- Joins the shoulder drive to the elbow drive of a welding robot. The two axes are parallel, 380 mm apart.
- Datum: the shoulder axis and the plane of the robot's roll axes. Distances "out" are from that plane.
- Shoulder output: seat 116 mm out, pilot 89 mm, twelve M4 on 77 mm. Elbow output: 98.5 mm out, 74 mm, twelve M3 on 62 mm. One 3 mm dowel on each circle. The outputs' bosses, 46 and 41 mm across, pass through the arm's webs to 125 and 107.5 mm out.
- The reducers, 110 and 90 mm across, stand partly inside the arm. Rubber lips run on its end faces, 94 and 78 mm out.
- Screws go in from the far side. Snap-in caps, 106 and 95 mm across, close those openings 140 and 124 mm out.
- A 6 mm cable passes from one output to the other, with one loose turn of 30 mm radius between.
- Peak moment 204 N m at the shoulder; twist up to 204 N m too, from the base drive when the arm stands upright. When the arm lies level, that drive bends it sideways with up to 204 N m.
- IP54, welding shop. 600 a year.

The cable needs a hollow arm, and both ends need deep round sockets, so I cast it from A356 in a sand mould, round a single core. A box milled from solid couldn't be hollowed in one piece.

The waist is a rounded box, about 100 mm deep in the bending direction and 51 mm wide, with 4.5 mm walls. Its section modulus is near 24,000 mm³, so 204 N m gives about 8.5 MPa. Twist is worst by the elbow, where the box is 94 by 40 mm and its walls enclose about 2,800 mm²: 204,000 / (2 × 2,800 × 4.5) is about 8 MPa of shear. Sideways bending is worst by the shoulder, where the box is only 38 mm wide: its section modulus that way is near 11,000 mm³, so 204 N m gives about 19 MPa. Casting sets the wall, not strength.

Each socket has a 7 mm web under the output screws. Round the shoulder reducer the skirt is only 2.5 mm thick, 116 mm outside and 111 mm inside. A shift in the casting's length would eat that wall, so skirts get 4 mm of stock and are milled inside and out.

From under each cap a ramp in the core leads the cable down into the arm. The cap mouths are bored and grooved in line with the sockets.

CAD program (CadQuery, mm):

```python
"""Upper arm. x runs along it from the shoulder axis, y = 0 is the plane of the roll axes, and out is -y."""

import math
import cadquery as cq

UPPER_ARM_LENGTH = 380
SLIP = 0.03  # added to the dowel holes
LEAD = 0.5  # lead-in chamfers
STOCK = 2  # left on the castings for machining
CLEARANCE = {2: 2.4, 3: 3.4, 4: 4.5, 5: 5.5, 6: 6.6, 8: 9}
FLANGE = 4  # of the motor housing
HUB = 3
WEB = 7  # of each link, under the output screws
GAP = 0.5
JOINT_SCREWS = 12
DOWEL = 3
HUB_DOWEL_ANGLE = 105
CHANNEL = 50  # degrees: the harness's way from under a cap into its link


class Drive:
    def __init__(self, gear_d, gear_h, outer_h, screw, out_d, out_circle, ring_d, ring_h, journal):
        self.gear_d = gear_d  # outer ring of the crossed roller bearing
        self.gear_h = gear_h
        self.outer_h = outer_h
        self.screw = screw
        self.out_d = out_d  # circular spline
        self.out_circle = out_circle
        self.ring_d = ring_d  # the bright ring at the seam
        self.ring_h = ring_h
        self.journal = journal

    end_d = property(lambda d: d.journal - 5)
    hub_d = property(lambda d: d.out_d + 4)
    boss_d = property(lambda d: d.end_d + 16)
    skirt_z = property(lambda d: d.ring_h - FLANGE + GAP)  # where the next link begins
    pocket_z = property(lambda d: d.outer_h + d.screw + 1.5)
    web_z = property(lambda d: d.gear_h + HUB)
    web_top = property(lambda d: d.web_z + WEB)


LARGE = Drive(gear_d=110, gear_h=34, outer_h=22, screw=4, out_d=85, out_circle=77, ring_d=116, ring_h=18.5, journal=35)
MIDDLE = Drive(gear_d=90, gear_h=28.5, outer_h=19.5, screw=3, out_d=70, out_circle=62, ring_d=100, ring_h=14.5, journal=30)


class Module:
    def __init__(self, drive, pitch, cap_d, cap_y):
        self.drive = drive
        self.pitch = pitch  # centre to the two machined faces
        self.cap_d = cap_d  # black cap on the link that this module's pitch axis drives
        self.cap_y = cap_y


SHOULDER = Module(LARGE, pitch=75, cap_d=106, cap_y=140)
ELBOW = Module(MIDDLE, pitch=63, cap_d=95, cap_y=124)
CAP_LAND = 3.5
CAP_GROOVE_AT, CAP_GROOVE, CAP_GROOVE_DEPTH = 7, 3.5, 0.8
LINK_WALL = 4.5
LINK_DRAFT = 0.03  # slope of the flanks from the parting
UPPER_ARM_ROWS = [(0, -134, -99, 53, 3), (55, -135, -97, 54, 3), (120, -135, -88, 52, 3), (200, -132, -81, 50, 3),
                  (270, -127, -79, 48, 3), (330, -120, -80, 47, 3), (380, -119, -82, 45, 3)]
BARREL_BLEND = 12
LINK_STOCK, SKIRT_RUN = 4, 8  # for machining the upper arm; the outside of its skirts is milled this far past the sockets' floors


def turned(*corners, angle=360, x=0):
    """Half section in the XZ plane through corners (radius, z), revolved about the upright axis at x."""
    return cq.Workplane("XZ", origin=(x, 0, 0)).polyline(corners).close().revolve(angle, (0, 0), (0, 1))


def drill(d, diameter, count, start=0):
    """Holes through the web, on the circle of the output screws."""
    return (cq.Workplane(origin=(0, 0, d.web_top))
            .polarArray(d.out_circle / 2, start, 360, count)
            .circle(diameter / 2)
            .extrude(-WEB))


def section(x, y0, y1, half, power):
    """The outline of a link across x. power: 2 an ellipse, 4 a well rounded box."""
    middle, edges = (y0 + y1) / 2, []
    for side in (1, -1):
        turns = [k * math.pi / 400 for k in range(401)]
        unit = [(math.copysign(abs(math.cos(t)) ** (2 / power), math.cos(t)), round(math.sin(t), 9) ** (2 / power)) for t in turns]
        fine = [cq.Vector(x, middle + u * (y1 - middle - LINK_DRAFT * half * v), side * half * v) for u, v in unit]
        run = [0]
        for a, b in zip(fine, fine[1:]):
            run.append(run[-1] + (b - a).Length)
        points = [fine[0]]
        for k in range(1, 12):
            s = run[-1] * k / 12
            i = sum(r <= s for r in run) - 1
            points.append(fine[i] + (fine[i + 1] - fine[i]) * ((s - run[i]) / (run[i + 1] - run[i])))
        points.append(fine[-1])
        ways = [cq.Vector(0, -LINK_DRAFT, way * side).normalized() * (run[-1] / 12) for way in (1, -1)]
        edges.append(cq.Edge.makeSpline(points, tangents=ways, parameters=list(range(13)), scale=False))
    return cq.Wire.assembleEdges(edges)


def evened(rows, count=22):
    """Rows at even steps, on curves through the given ones that never overshoot them."""
    steps = [math.hypot(b[0] - a[0], max(abs(v - u) for u, v in zip(a[1:4], b[1:4]))) for a, b in zip(rows, rows[1:])]
    rates = [[(v - u) / h for u, v in zip(a, b)] for a, b, h in zip(rows, rows[1:], steps)]
    slopes = [rates[0], *([2 * p * q / (p + q) if p * q > 0 else 0 for p, q in zip(a, b)] for a, b in zip(rates, rates[1:])), rates[-1]]
    out = []
    for i in range(count):
        s, k = i * sum(steps) / (count - 1), 0
        while k < len(steps) - 1 and s > steps[k]:
            s, k = s - steps[k], k + 1
        t, h = s / steps[k], steps[k]
        out.append([(1 + 2 * t) * (1 - t) ** 2 * a + t * (1 - t) ** 2 * h * p + t * t * (3 - 2 * t) * b + t * t * (t - 1) * h * q
                    for a, b, p, q in zip(rows[k], rows[k + 1], slopes[k], slopes[k + 1])])
    return out


def swept(rows, wall=0):
    """A link's body lofted through its rows; with a wall, the room inside it."""
    inner = []
    for before, row, after in zip(rows[:1] + rows, rows, rows[1:] + rows[-1:]):
        inset = [wall * math.hypot(1, (after[i] - before[i]) / (after[0] - before[0])) for i in (1, 2, 3)]
        inner.append((row[0], row[1] + inset[0], row[2] - inset[1], row[3] - inset[2], row[4]))
    return cq.Workplane(obj=cq.Solid.makeLoft([section(*row) for row in evened(inner)]))


def pitch_seat(m):
    return cq.Location((0, -m.pitch - FLANGE, 0), (90, 0, 0))


def socket_cut(d):
    """What is machined out of a link to take a drive's output: room for the reducer's screws, the pilot and the middle hole."""
    return turned((0, d.skirt_z), (d.gear_d / 2 + 0.5, d.skirt_z), (d.gear_d / 2 + 0.5, d.pocket_z), (d.hub_d / 2 + LEAD, d.pocket_z),
                  (d.hub_d / 2, d.pocket_z + LEAD), (d.hub_d / 2, d.web_z), (d.boss_d / 2 + 1, d.web_z), (d.boss_d / 2 + 1, d.web_top + STOCK + 1),
                  (0, d.web_top + STOCK + 1))


def machine_socket(link, d, seat):
    return (link.cut(socket_cut(d).val().moved(seat))
            .cut(drill(d, CLEARANCE[d.screw], JOINT_SCREWS).val().moved(seat))
            .cut(drill(d, DOWEL + SLIP, 1, HUB_DOWEL_ANGLE).val().moved(seat)))


def mouth_z(m):
    return m.cap_y - m.pitch - FLANGE


def mouth_d(m):
    return m.cap_d - 2 * CAP_LAND


def link_barrel(m, run=0):
    """The round end of a link, in the coordinates of the drive that it sits on."""
    d = m.drive
    return (cq.Workplane("XZ")
            .moveTo(0, d.skirt_z)
            .lineTo(d.ring_d / 2, d.skirt_z)
            .lineTo(d.ring_d / 2, d.pocket_z + run)
            .tangentArcPoint((m.cap_d / 2 + 0.5, mouth_z(m)), relative=False)
            .lineTo(0, mouth_z(m))
            .close()
            .revolve(360, (0, 0), (0, 1)))


def blend_in(link, m, seat, radius):
    """Adds a barrel to the link and fillets the crease between them."""
    x = seat.toTuple()[0][0]
    return (link.union(link_barrel(m, SKIRT_RUN).val().moved(seat))
            .edges()
            .filter(lambda e: e.geomType() not in ("LINE", "CIRCLE") and abs(e.Center().x - x) < m.drive.ring_d / 2)
            .sort(lambda e: -e.positionAt(0.5).z)
            .fillet(radius))


def core_barrel(core, m, seat, stock=STOCK):
    """Shapes a link's core at a barrel: metal stays round the socket, and a ramp leads from under the cap down into the arm."""
    d = m.drive
    outer, top, floor = d.gear_d / 2 + 0.5 + LINK_WALL, d.web_top + stock, d.pocket_z + LINK_WALL
    ramp = d.hub_d / 2 + d.web_z + LINK_WALL * math.sqrt(2)  # radius plus height: a wall's thickness off the hub's seat
    socket = cq.Workplane().circle(outer).extrude(top)
    way_in = turned((ramp - top - 2, top + 2), (ramp - floor, floor), (outer + 2, floor), (outer + 2, top + 2), angle=CHANNEL)
    under_cap = (cq.Workplane(origin=(0, 0, top))
                 .circle(mouth_d(m) / 2 - stock)
                 .extrude(mouth_z(m) - d.web_top + 25)
                 .edges("<Z").fillet(2)
                 .union(way_in.rotate((0, 0, 0), (0, 0, 1), 180 - CHANNEL / 2)))
    return core.cut(socket.val().moved(seat)).union(under_cap.val().moved(seat))


def machine_barrel(link, m, seat):
    d, top, r = m.drive, mouth_z(m), mouth_d(m) / 2
    groove = top - CAP_GROOVE_AT
    mouth = turned((0, top), (r + LEAD, top), (r, top - LEAD), (r, groove), (r + CAP_GROOVE_DEPTH, groove), (r + CAP_GROOVE_DEPTH, groove - CAP_GROOVE),
                   (r, groove - CAP_GROOVE), (r, d.web_top), (0, d.web_top))
    return machine_socket(link, d, seat).cut(mouth.val().moved(seat))


UPPER_ARM_SEATS = (pitch_seat(SHOULDER) * cq.Location((0, 0, 0), (0, 0, 180)), cq.Location((UPPER_ARM_LENGTH, 0, 0)) * pitch_seat(ELBOW))


def upper_arm_skin():
    skin = swept(UPPER_ARM_ROWS)
    for m, seat in zip((SHOULDER, ELBOW), UPPER_ARM_SEATS):
        skin = blend_in(skin, m, seat, BARREL_BLEND)
    return skin


def skirt_stock(d):
    """The band that is cast round a skirt of the upper arm, thickest away from the arm, which lies along the seat's -x."""
    r, top = d.ring_d / 2 + LINK_STOCK - 1, d.pocket_z + SKIRT_RUN - 1
    return turned((0, d.skirt_z), (r, d.skirt_z), (r, top - LINK_STOCK), (r - LINK_STOCK - 1, top + 1), (0, top + 1), x=1)


def skirt_root(d):
    """The band is milled off in line with the socket, but for its root under the arm"""
    arm_side = cq.Workplane().box(d.ring_d, d.ring_d, d.web_top, centered=(False, True, False)).translate((-d.ring_d, 0, 0))
    return skirt_stock(d).intersect(arm_side)


def upper_arm_room():
    room = swept(UPPER_ARM_ROWS, LINK_WALL)
    for m, seat in zip((SHOULDER, ELBOW), UPPER_ARM_SEATS):
        room = core_barrel(room, m, seat, LINK_STOCK)
    return room


arm = upper_arm_skin()
for m, seat in zip((SHOULDER, ELBOW), UPPER_ARM_SEATS):
    arm = arm.union(skirt_root(m.drive).val().moved(seat))
arm = arm.cut(upper_arm_room())
for m, seat in zip((SHOULDER, ELBOW), UPPER_ARM_SEATS):
    arm = machine_barrel(arm, m, seat)

result = arm
```
